Pressing this small key in the side of a toy aircraft starts its camera. It passes a fingertip's push through the body wall to a switch.

Datum: the wall's inner face, on the hole's axis; distances run inward.
- Hole in the wall: 2.9 mm wide, 1.45 mm high.
- Outer skin of the body: 1.7 mm outward on the axis. The flank slopes inward below, so 0.6 mm under the axis it is 1.4 mm. The key may not stand proud of it, or it would be pressed in a crash. A dish round the hole gives the fingertip room.
- Behind the wall: a pocket 4.8 mm wide and 2 mm deep, open at the top and toward the switch, its floor 0.8 mm below the axis.
- Switch plunger: tip at 2.35 mm, 1.7 mm wide, stroke 0.2 mm, sprung outward. It must not be held down by tolerances.
- The key can't fall out, and goes in without fasteners.
- 200,000 a year.

Three positions along the push fix the length. The outer end stops 1.6 mm outside the wall's inner face, 0.1 mm under the skin on the axis. The lower edge of a square end would stand 0.2 mm proud of the sloping flank, which the brief forbids. So the outer end is bevelled above and below, 0.4 mm along the push and 0.6 mm high, to a ridge on the axis. Its lower edge stops 1.2 mm out, 0.2 mm under the skin there, and the key fits either way up. The inner end stops at 2.1 mm, which leaves 0.25 mm before the plunger, so stacked tolerances don't keep the switch pressed. That makes a stem 3.7 mm long, and the full travel is 0.45 mm with the switch's own 0.2 mm.

The stem is 2.6 x 1.2 mm, loose enough in its hole not to bind, with its upright edges rounded by 0.5 mm. A flange 4.4 mm wide and 1 mm thick lies against the inside of the wall. It is wider than the hole, so the key is captive once the switch stands behind it. At assembly, before the switch goes in, the key is lowered behind the wall and slid outward into its hole.

Everything but the bevelled end has one thickness, 1.2 mm, so the ABS moulding is a flat plate with a simple outline. The mould parts at half the plate's height, level with the ridge, and needs no slides. The switch's spring pushes it back by 0.2 mm; the other 0.25 mm is free play.

The part in build123d (millimetres):

```python
"""Record button, in the aircraft's coordinates.

The datum, the wall's inner face on the hole's axis, is at (KEY_STOP, KEY_Y, SIDE_Z); inward is +x and up is +z.
"""

from build123d import *

KEY_Y, KEY_W, KEY_H, KEY_STOP = -6, 2.6, 1.2, -11.75  # record button on the right side
KEY_L = 3.7
BEVEL = 0.4  # keeps the outer end's lower edge under the sloping flank
KEY_GAP = 0.25
SIDE_Z, SWITCH_X = 5.0, -7.3

with BuildPart() as button:
    # the stem, whose outer end is bevelled above and below to a ridge on the axis
    for z, bevel in ((-KEY_H / 2, BEVEL), (0, 0), (KEY_H / 2, BEVEL)):
        with BuildSketch(Plane.XY.offset(SIDE_Z + z)):
            with Locations((SWITCH_X - 2.1 - KEY_GAP, KEY_Y)):
                RectangleRounded(KEY_L - bevel, KEY_W, 0.5, align=(Align.MAX, Align.CENTER))
    loft(ruled=True)
    # the flange
    with BuildSketch(Plane.XY.offset(SIDE_Z - KEY_H / 2)):
        with Locations((KEY_STOP, KEY_Y)):
            Rectangle(1, KEY_W + 1.8, align=(Align.MIN, Align.CENTER))
    extrude(amount=KEY_H)

result = button.part
```
